On the side of the robot's cast-iron base is a service opening, 152 wide and 56 high. Through it a fitter changes the cells that back up the position encoders, and reaches a grease drain. I need the cover for it.

From the centre of the opening, the cast face round it is flat for 108 to each side, 58 up and 54.5 down, where the base flares out to its foot. The cell holder hangs on the inside of the cover and comes out with it: its body is 60 x 50 x 20, and its 3 mm foot has two M4 x 8 screws, 38 to each side of the centre. It weighs 90 g.

The cover stands near the floor, where it meets dust, splashing water and boots. Nothing may stand proud of its outer face.

A flat plate is enough, since the only load is a 90 g cell holder and a stray boot. I cut it by laser from 5 mm mild steel S235 and paint it.

The thickness comes from the screws. The holder's M4 x 8 screws pass its 3 mm foot and have 5 mm left, so they fill the tapped holes and end level with the outer face. The cover's own M6 screws are countersunk; their cones are 3.4 deep and leave 1.6 of straight hole below.

The outline is 210 x 102 with 12 mm corners, inside the flat face. It laps the opening by 29 at the ends and 23 above and below. Six screws stand in that lap, at 0 and ±90 along and ±41 across, so the long edges are also held in the middle. Holes, countersinks and threads are made in a jig after cutting.

Liquid gasket between the cover and the cast face keeps out dust and water, and threadlocker seals the holder's two tapped holes, which go right through.

The height comes from the flare of the base. With 108, the lower edge would be only 0.5 from it. A sand casting varies by more than that, so the cover might ride up on the flare and not lie flat. The height of 102 leaves 3.5 to the flare, and 3.3 of steel outside the countersinks.

The model, in FreeCAD:

```python
"""Base hatch. It lies flat, with its origin at the centre of the opening, on the cast face: x runs along the cover, y points down and z out of the base."""

import FreeCAD as App
import Part
from FreeCAD import Vector

CLEARANCE = {6: 6.6}
COUNTERSINK = 2.24           # ISO 10642 head, times the thread
Z = Vector(0, 0, 1)
SIDES = (-1, 1)              # the two signs of a mirrored pair

HATCH_SIZE, HATCH_THICK = (210, 102), 5          # the lower edge stays 3.5 clear of the base's flare
HATCH_SCREWS = [Vector(u, 41 * s, HATCH_THICK) for u in (-90, 0, 90) for s in SIDES]
BATTERY_SCREWS = [Vector(38 * s, 0, 0) for s in SIDES]
HATCH_RADIUS = 12


def flush_hole(spot, d):
    """A clearance hole down from spot, countersunk for a flush screw."""
    r, head = CLEARANCE[d] / 2, COUNTERSINK * d / 2
    return [Part.makeCone(head, r, head - r, spot, -Z),
            Part.makeCylinder(r, HATCH_THICK + 1, spot, -Z)]


def tapped_hole(spot, d):
    """A tapped hole through the hatch, at its thread's diameter."""
    return Part.makeCylinder(d / 2, HATCH_THICK + 2, spot - Z)


def hatch_plate():
    length, width = HATCH_SIZE
    plate = Part.makeBox(length, width, HATCH_THICK, Vector(-length / 2, -width / 2, 0))
    corners = [e for e in plate.Edges if e.BoundBox.ZLength > HATCH_THICK / 2]
    return plate.makeFillet(HATCH_RADIUS, corners)


cutters = [solid for p in HATCH_SCREWS for solid in flush_hole(p, 6)]
cutters += [tapped_hole(p, 4) for p in BATTERY_SCREWS]

result = hatch_plate().cut(cutters).removeSplitter()
Part.show(result)
```
